Two angular contact bearings, 65 × 100 × 18 mm, stand back to back in the nose of a milling spindle. This part keeps their outer rings apart.

1. It sits in a housing bore of 100.003 mm, between ring faces that are flat from 86.6 to 97.8 mm diameter.
2. The inner rings are held apart by a rotating spacer, 76 mm outside and 20.02 mm long. That one must be 0.02 mm longer than this part, or the bearings' preload changes.
3. A cover clamps the outer rings and this part against a shoulder, with 0.02 mm of nip. The part stands still.
4. It lives in grease, at bearing temperature.
5. 400 are needed a year.

The length sets the preload, so it comes first: 20.00 mm, with both faces ground parallel. I turn the ring from 42CrMo4 bar, then harden and grind it, so that the clamped faces do not settle.

The outside is 99.95 mm, 0.05 mm under the bore. The ring slides in freely and leaves the centring to the bearings.

A wall of 6 mm gives a bore of 88 mm. Inside the edge bevels of 0.5 mm it bears on the ring faces from 89 to 97.8 mm, about 1,290 mm². It also clears the rotating spacer by 6 mm all round.

The model, in build123d:

```python
"""Front outer spacer."""

from build123d import *

RUN = 0.05
EDGE = 0.5
FRONT_OD = 100
FRONT_SPACER_L = 20
OUTER_SPACER_WALL = 6
ROOT_R = 0.6


def section(outside, inside, roots=()):
    """Half the section of a turned piece; roots are the corners that have a radius."""
    corners = outside + inside[::-1]
    with BuildSketch(Plane.XZ) as half:
        Polygon(*[(d / 2, z) for d, z, *_ in corners], align=None)
        for d, z, size in [corner for corner in corners if len(corner) == 3]:
            chamfer(half.vertices().sort_by_distance((d / 2, z))[0], size)
        for d, z in roots:
            fillet(half.vertices().sort_by_distance((d / 2, z))[0], ROOT_R)
    return half.sketch


def sleeve(od, bore, length, edge=0.3):
    return [(od, 0, edge), (od, length, edge)], [(bore, 0, edge), (bore, length, edge)]


def turned(outside, inside):
    with BuildPart() as piece:
        revolve(section(outside, inside), Axis.Z)
    return piece.part


FRONT_OUTER_SPACER = sleeve(FRONT_OD - RUN, FRONT_OD - 2 * OUTER_SPACER_WALL, FRONT_SPACER_L, EDGE)

result = turned(*FRONT_OUTER_SPACER)
```
